Petrol for a hybrid drone: 8 litres, in a vessel that slides out of the hull's tail like a drawer. Coordinates are from the body's centre in the plane of the arms, x right, y forward, z up.

- The way through the hull is 323 wide from z = -26.5 to -65. Below that its sides slope in to 219 at -97.5. It runs from the tail at y = -330 to y = 150.
- Two runners, 13 wide at x = ±52, rise to z = -90.
- A deck with its screws comes down to z = -25.2 within 150 of the centre. Behind y = -170 there is free height up to z = -3 within 75 of the middle, and from y = -220 back through the opening in the tail within 104, fittings included.
- Filler (25 mm hole), main outlet and level sensor (14 mm each) must be within 40 of the tail. A second outlet draws from the front, and its hose must pass under the deck.
- A vent must stay dry when full.
- A pull handle mounts on the rear face at x = ±99, z = -47 and -70.

The walls must hold petrol for years. 60 a year.

A closed vessel of this shape, 60 times a year, suits rotomoulding: the tool is simple and there is no seam to leak. PA6 holds petrol well. The wall is 2 mm.

The body fills the hull's section but leaves 4.5 mm at each side and 1.5 mm below, since such mouldings stray and swell. It is 474 mm long and has about 8.5 litres of room, so 8 litres leave air for warm fuel.

Two grooves, 19 mm wide and 6 mm deep, ride on the runners. Their flared, rounded lips let the powder flow in.

A dome at y = -222 rises 13 mm above the roof, behind the deck, and carries the vent at the highest point. An 11 mm deep channel in the roof takes the front outlet and its hose under the deck.

Filler, outlet and sensor holes are drilled in the roof near the tail. Four 9 mm holes in the rear wall take blind threaded bosses for the handle.

The model, in build123d:

```python
"""Tank."""

from build123d import *

TANK_SECTION = [(157, -28), (157, -65), (106, -96)]  # x, z; it holds 8 litres
TANK_TOP = TANK_SECTION[0][1]
TANK_REAR, TANK_FRONT, TANK_WALL, TANK_R = -330, 144, 2, 11
GROOVE_X, GROOVE_W, GROOVE_DEPTH, GROOVE_FLARE, GROOVE_R = 52, 19, 6, 4, (4, 6)  # run on the hull's rails
HANDLE_SCREW_X = 99
HANDLE_SCREW_Z = (-47, -70)
TANK_BOSS_D = 9
FILLER, OUTLET, GAUGE = (48, -296), (0, -300), (88, -296)
PORT_D = 14
FILLER_D = 25
DOME_Y = -222
DOME = (140, 90, 16)
DOME_TOP = -15
DOME_R = 6
BREATHER = (30, -200)
CHANNEL = 28
CHANNEL_DEPTH = 11
CHANNEL_END = -140
FRONT_PICKUP = (0, 104)


def both_sides(half):
    """An outline from its right half."""
    return [*half, *((-x, y) for x, y in reversed(half) if x)]


def rod(d, start, way, length):
    return Solid.make_cylinder(d / 2, length, Plane(start, z_dir=way))


def rounded_polygon(points, radius, grow=0.0):
    with BuildSketch() as face:
        Polygon(*points, align=None)
        fillet(face.vertices(), radius)
        if grow:
            offset(amount=grow)
    return face.sketch


def across(y):
    """A plane across the body at y, with x and z as its axes; it looks aft."""
    return Plane.XZ.offset(-y)


def tank_face(grow=0.0, wider=0.0):
    return rounded_polygon(both_sides([(x + wider, z) for x, z in TANK_SECTION])[::-1], TANK_R + 3, grow)


def groove_face(width, depth, inset):
    """Across a groove in a face that lies along y = 0; floor and lips are rounded."""
    half, lip = width / 2, width / 2 + GROOVE_FLARE
    with BuildSketch() as face:
        Polygon(*both_sides([(lip + 10, -depth), (lip + 10, -0.2), (lip, -0.2), (half, depth)]), align=None)
        for x, radius in zip((half, lip), GROOVE_R):
            fillet([v for v in face.vertices() if abs(abs(v.X) - x) < 0.001], radius)
        if inset:
            offset(amount=inset)
    return face.sketch


def tank_body(inset):
    """The tank's outside, or inset by the wall its room."""
    with BuildPart() as dome:
        with BuildSketch(Plane((0, DOME_Y, DOME_TOP - inset))):
            RectangleRounded(*(size - 2 * inset for size in DOME[:2]), DOME[2] - inset)
        extrude(amount=TANK_TOP - DOME_TOP - 1, taper=-3)
        fillet(dome.faces().sort_by(Axis.Z)[-1].edges(), DOME_R - inset)
    middle = (CHANNEL_END + FRONT_PICKUP[1]) / 2
    with BuildPart() as channel:
        with BuildSketch(across(CHANNEL_END)) as section:
            with Locations(Location((0, TANK_TOP), 180)):
                add(groove_face(CHANNEL, CHANNEL_DEPTH, inset))
            split(bisect_by=Plane.YZ)
        extrude(amount=CHANNEL_END - middle)
        revolve(section.sketch, Axis((0, CHANNEL_END, 0), (0, 0, -1)), 90)
        mirror(about=Plane.YZ)
        mirror(about=across(middle))
    with BuildPart() as body:
        extrude(across(TANK_FRONT - inset) * tank_face(-inset), TANK_FRONT - TANK_REAR - 2 * inset, dir=(0, -1, 0))
        fillet([e for end in (0, -1) for e in body.faces().sort_by(Axis.Y)[end].edges()], TANK_R - inset)
        add(dome.part)
        lips = [e for wire in body.faces().filter_by(Plane.XY).filter_by(lambda f: abs(f.center().Z - TANK_TOP + inset) < 0.001)[0].inner_wires() for e in wire.edges()]
        fillet(lips, GROOVE_R[0] + inset)
        add(channel.part, mode=Mode.SUBTRACT)
        with BuildSketch(across(TANK_FRONT + 1)):
            with Locations(*((x, TANK_SECTION[-1][1]) for x in (GROOVE_X, -GROOVE_X))):
                add(groove_face(GROOVE_W, GROOVE_DEPTH, inset))
        extrude(amount=TANK_FRONT - TANK_REAR + 2, mode=Mode.SUBTRACT)
    return body.part


HANDLE_SCREWS = [(s * HANDLE_SCREW_X, z) for s in (1, -1) for z in HANDLE_SCREW_Z]
CHANNEL_Z = TANK_TOP - CHANNEL_DEPTH
TANK_PORTS = [((*FILLER, TANK_TOP), FILLER_D), *((place, PORT_D) for place in ((*OUTLET, TANK_TOP), (*GAUGE, TANK_TOP), (*BREATHER, DOME_TOP), (*FRONT_PICKUP, CHANNEL_Z)))]

with BuildPart() as tank:
    add(tank_body(0))
    add(tank_body(TANK_WALL), mode=Mode.SUBTRACT)
    add([rod(d, place, (0, 0, -1), 2 * TANK_WALL) for place, d in TANK_PORTS], mode=Mode.SUBTRACT)
    add([rod(TANK_BOSS_D, (x, TANK_REAR, z), (0, 1, 0), 2 * TANK_WALL) for x, z in HANDLE_SCREWS], mode=Mode.SUBTRACT)

result = tank.part
```
